The base of a robot has a side opening, 188 x 96 mm, behind which a battery keeps the joint encoders alive. Its lid also carries that battery, so that one can change it by taking off the lid.

From the lid's centre:
- four M6 threads in the base, at 103 mm to each side and 57 mm up and down, on a milled face; the opening's middle is 1 mm up
- battery pack of 55 g, with 3 mm thick ears and two M3 holes 34 mm above and below the centre
- its socket, also with 3 mm ears: two M3 holes 20 mm apart, 9 mm below the centre, their middle 58 mm to one side
- M3 x 6 screws for both; nothing may stick out
- the floor is 71 mm below

No wire of 1 mm may get in. 200 a year.

A flat plate does it: 232 x 132 mm with 6 mm corners, cut by laser from 3 mm S235. It overlaps the opening by at least 17 mm on every side, which makes room for the M6 screws and leaves a long flat joint against probing wires. Its lower edge stays 5 mm off the floor.

The thickness suits the small screws. An M3 x 6 screw passes through 3 mm of ear and then just fills the plate, so it has six turns of thread and its end doesn't show outside. The four M3 holes are tapped straight into the sheet, with no nuts to lose in the base. The pack weighs so little that strength doesn't matter.

The four M6 holes are 6.6 mm wide. After cutting and tapping, the plate is tumbled and powder coated. The threads are masked, so that the screws still go in.

The part in build123d (millimetres):

```python
"""Battery cover."""

import math
from collections import namedtuple
from build123d import *

DRAFT = 1.2
STOCK = 3  # on machined faces
LEAD_IN = 0.8  # chamfer at seats and shaft ends
EDGE_BREAK, BREAK_DEEP = 0.5, 0.9  # on cut edges that a hand meets; how deep the chamfer mill's tip runs beside them
SIDE_BOX_TOP = 142
SIDE_BOX_HALF = 116
SLOT_PLAY = 1  # a dowel is free by so much inward, outward and at its end
TICK_DEEP = 0.6
SHEET = 3
CELL_PLUG_X = 58
CELL_SOCKET = (11, 18, 9)
UP = (0, 0, 1)
PITCH = {3: 0.5, 4: 0.7, 5: 0.8, 6: 1, 8: 1.25, 10: 1.5, 12: 1.75, 16: 2, 20: 2.5}
CLEARANCE = {3: 3.4, 4: 4.5, 5: 5.5, 6: 6.6, 8: 9, 10: 11, 12: 13.5, 16: 17.5}


def at_z(z, points):
    return [(x, y, z) for x, y in points]


def corners(x, y):
    return [(-x, -y), (x, -y), (x, y), (-x, y)]


SIDE_PLATE_SCREWS = [(x, SIDE_BOX_TOP / 2 + z) for x, z in corners(103, 57)]  # (x, z)


def outline(*points):
    """A flat face through corners (x, y) or (x, y, radius)."""
    spans = []
    for before, here, after in zip(points[-1:] + points[:-1], points, points[1:] + points[:1]):
        p = Vector(here[:2])
        a, b = (Vector(before[:2]) - p).normalized(), (Vector(after[:2]) - p).normalized()
        radius, half = here[2] if len(here) > 2 else 0, math.radians(a.get_angle(b)) / 2
        back = radius / math.tan(half)
        spans.append((p + a * back, p + (a + b).normalized() * (radius / math.sin(half) - radius) if radius else None, p + b * back))
    edges = []
    for (start, middle, end), following in zip(spans, spans[1:] + spans[:1]):
        if middle is not None:
            edges.append(Edge.make_three_point_arc(start, middle, end))
        edges.append(Edge.make_line(end, following[0]))
    face = Face(Wire(edges))
    return face if face.normal_at().Z > 0 else -face


def oblong(x0, x1, y0, y1, radius=0):
    return outline((x0, y0, radius), (x1, y0, radius), (x1, y1, radius), (x0, y1, radius))


def slab(shape, start, end, edge=0, draft=DRAFT, plane=Plane.XZ):
    """A flat outline drawn from one level to another with draft, its far edge rounded. On Plane.XZ the levels are y, on Plane.XY z, on Plane.YZ x."""
    axis = Vector(*(abs(v) for v in plane.z_dir))
    way = axis * (end - start)
    face = (plane * shape).moved(Location(axis * start))
    face = face if face.normal_at().dot(way) > 0 else -face
    solid = Solid.extrude_taper(face, way, draft) if draft else Solid.extrude(face, way)
    if edge:
        solid = solid.fillet(edge, max(solid.faces(), key=lambda f: f.center().dot(way)).edges())
    return solid


def prism(shape, start, end, plane=Plane.XZ):
    return slab(shape, start, end, 0, 0, plane)


def spun(*points, at=(0, 0, 0)):
    """A section of corners (r, z) or (r, z, radius), turned about z."""
    return Solid.revolve(Plane.XZ * outline(*points), 360, Axis.Z).moved(Location(at))


Facing = namedtuple("Facing", "name places way d hole stock", defaults=(0, STOCK))
Flat = namedtuple("Flat", "name places way length width stock corner", defaults=(STOCK, 10))  # length along x, or along y on a face that looks along x
Seat = namedtuple("Seat", "name places way d depth rough fit", defaults=(0, True))  # rough: the hole that is there before
LeadIn = namedtuple("LeadIn", "name places way d")  # at the far end of a through bore
Drill = namedtuple("Drill", "name places way d depth sink ream", defaults=(0, False))
Counterbore = namedtuple("Counterbore", "name places way d depth")
Tap = namedtuple("Tap", "name places way d depth pitch drilled sink", defaults=(None, None, 0))
Tick = namedtuple("Tick", "name places way length")  # a V-groove along y, which runs out at both ends
Slot = namedtuple("Slot", "name places way d depth along")  # d wide; along: the way in which its dowel is free
Rim = namedtuple("Rim", "name places way d corner length", defaults=(0, 0))  # the broken edge of a round boss, or of a pad with such corners that is d wide and so long along x


def tap_drill(tap):
    """Pitch, core diameter and drilled depth of a tapped hole."""
    pitch = tap.pitch or PITCH[tap.d]
    return pitch, round(tap.d - pitch, 1), tap.drilled or tap.depth + 3 * pitch


def pilot_drill(hole):
    """Diameter and depth as drilled; a reamer follows a drill that is smaller and goes deeper."""
    return round(hole.d - hole.ream * (0.2 if hole.d <= 13 else 0.5), 1), hole.depth + 0.5 * hole.ream


def face_plane(place, way):
    return Plane(place, (0, 1, 0) if abs(way[0]) > 0.99 else Vector(1, 0, 0) - Vector(way) * way[0], way)


def slot_face(r):
    ends = [Edge.make_three_point_arc((way * SLOT_PLAY, -way * r), (way * (SLOT_PLAY + r), 0), (way * SLOT_PLAY, way * r)) for way in (1, -1)]
    return Face(Wire([ends[0], Edge.make_line(ends[0] @ 1, ends[1] @ 0), ends[1], Edge.make_line(ends[1] @ 1, ends[0] @ 0)]))


def slot_angle(slot):
    plane = face_plane(slot.places[0], slot.way)
    return math.degrees(math.atan2(plane.y_dir.dot(Vector(slot.along)), plane.x_dir.dot(Vector(slot.along))))


def rim_corners(rim):
    """For each side of a pad, its angle and the centre of the corner that ends it, with that side turned to +x."""
    x, y = rim.length / 2 - rim.corner, rim.d / 2 - rim.corner
    return list(zip(range(0, 360, 90), ((x, y), (y, x)) * 2))


def cutter(cut):
    """The room that a feature takes, under a face at z = 0."""
    point = lambda d, depth: [(d / 2, -depth), (0, -depth - d / 2 / math.tan(math.radians(59)))]
    if isinstance(cut, Facing):
        return Solid.make_cylinder(cut.d / 2, cut.stock + 1)
    if isinstance(cut, Flat):
        return prism(oblong(-cut.length / 2, cut.length / 2, -cut.width / 2, cut.width / 2, cut.corner), 0, cut.stock + 1, Plane.XY)
    if isinstance(cut, Tick):
        return prism(outline((0, -TICK_DEEP), (2 * TICK_DEEP, TICK_DEEP), (-2 * TICK_DEEP, TICK_DEEP)), -cut.length / 2, cut.length / 2)
    r = cut.d / 2
    if isinstance(cut, Slot):
        shape = lambda more: slot_face(r + more).rotate(Axis.Z, slot_angle(cut))
        return prism(shape(0), -cut.depth, 0, Plane.XY).fuse(slab(shape(LEAD_IN), 0, -2 * LEAD_IN, 0, 45, Plane.XY))
    if isinstance(cut, Rim):
        tip = (cut.corner or r) - EDGE_BREAK + BREAK_DEEP
        vee = Plane.XZ * outline((tip, -BREAK_DEEP), (tip + 2 * BREAK_DEEP, BREAK_DEEP), (tip - 2 * BREAK_DEEP, BREAK_DEEP))
        if not cut.corner:
            return Solid.revolve(vee, 360, Axis.Z)
        quarter = lambda x, y: (Solid.extrude(Pos(x, y) * vee, (0, -2 * y, 0)), Solid.revolve(Pos(x, y) * vee, 90, Axis((x, y, 0), UP)))
        first, *others = [part.rotate(Axis.Z, turn) for turn, centre in rim_corners(cut) for part in quarter(*centre)]
        return first.fuse(*others)
    if isinstance(cut, LeadIn):
        return spun((0, 0), (r + LEAD_IN, 0), (r - LEAD_IN, -2 * LEAD_IN), (0, -2 * LEAD_IN))
    if isinstance(cut, Seat) and cut.fit:
        return spun((0, 0), (r + LEAD_IN, 0), (r, -LEAD_IN), (r, -cut.depth), (0, -cut.depth))
    if isinstance(cut, (Seat, Counterbore)):
        return spun((0, 1), (r, 1), (r, -cut.depth), (0, -cut.depth))
    mouth = [(cut.sink / 2, 1), (cut.sink / 2, 0), (r, r - cut.sink / 2)] if cut.sink else [(r, 1)]
    if isinstance(cut, Drill):
        core, drilled = pilot_drill(cut)
        return spun((0, 1), *mouth, *[(r, -cut.depth), (core / 2, -cut.depth)] * cut.ream, *point(core, drilled))
    _, core, drilled = tap_drill(cut)
    return spun((0, 1), *mouth, (r, -cut.depth), (core / 2, -cut.depth), *point(core, drilled))


def cutters(cut):
    tool = cutter(cut)
    return [tool.moved(face_plane(place, cut.way).location) for place in cut.places]


def machined(blank, cuts):
    """A casting or turned blank with its faces, seats and holes cut."""
    with BuildPart() as piece:
        add(blank)
        add([tool for cut in cuts for tool in cutters(cut)], mode=Mode.SUBTRACT)
    return piece.part


Sheet = namedtuple("Sheet", "shape holes windows cuts flange thick", defaults=((), (), None, SHEET))
BEND_R = 3


def rounded_rectangle(length, width, radius, at=(0, 0)):
    return [(at[0] + x, at[1] + y, radius) for x, y in corners(length / 2, width / 2)]


BATTERY_SCREWS, CELL_SOCKET_SCREWS = [(0, y) for y in (-34, 34)], [(x, -CELL_SOCKET[1] / 2) for x in (-10, 10)]
BATTERY_COVER = Sheet(  # z points into the base
    rounded_rectangle(2 * SIDE_BOX_HALF, SIDE_BOX_TOP - 10, 6), ((CLEARANCE[6], [(x, z - SIDE_BOX_TOP / 2) for x, z in SIDE_PLATE_SCREWS]),), (),
    (Tap("battery screws", at_z(SHEET, [*BATTERY_SCREWS, *[(CELL_PLUG_X + x, y) for x, y in CELL_SOCKET_SCREWS]]), UP, 3, SHEET + 2),),
)
piece = BATTERY_COVER

with BuildPart() as plate:
    with BuildSketch() as shape:
        add(outline(*piece.shape))
        for d, places in piece.holes:
            with Locations(*places):
                Circle(d / 2, mode=Mode.SUBTRACT)
        for window in piece.windows:
            add(outline(*window), mode=Mode.SUBTRACT)
    extrude(shape.sketch, piece.thick)
    if flange := piece.flange:
        root = Plane.YZ.offset(flange.x) * oblong(-flange.half, flange.half, 0, SHEET)
        hinge = Axis((flange.x, 0, SHEET + BEND_R if flange.angle > 0 else -BEND_R), (0, -flange.angle, 0))
        revolve(root, hinge, abs(flange.angle))
        extrude(root.rotate(hinge, abs(flange.angle)), flange.length)

result = machined(plate.part, piece.cuts) if piece.cuts else plate.part
```
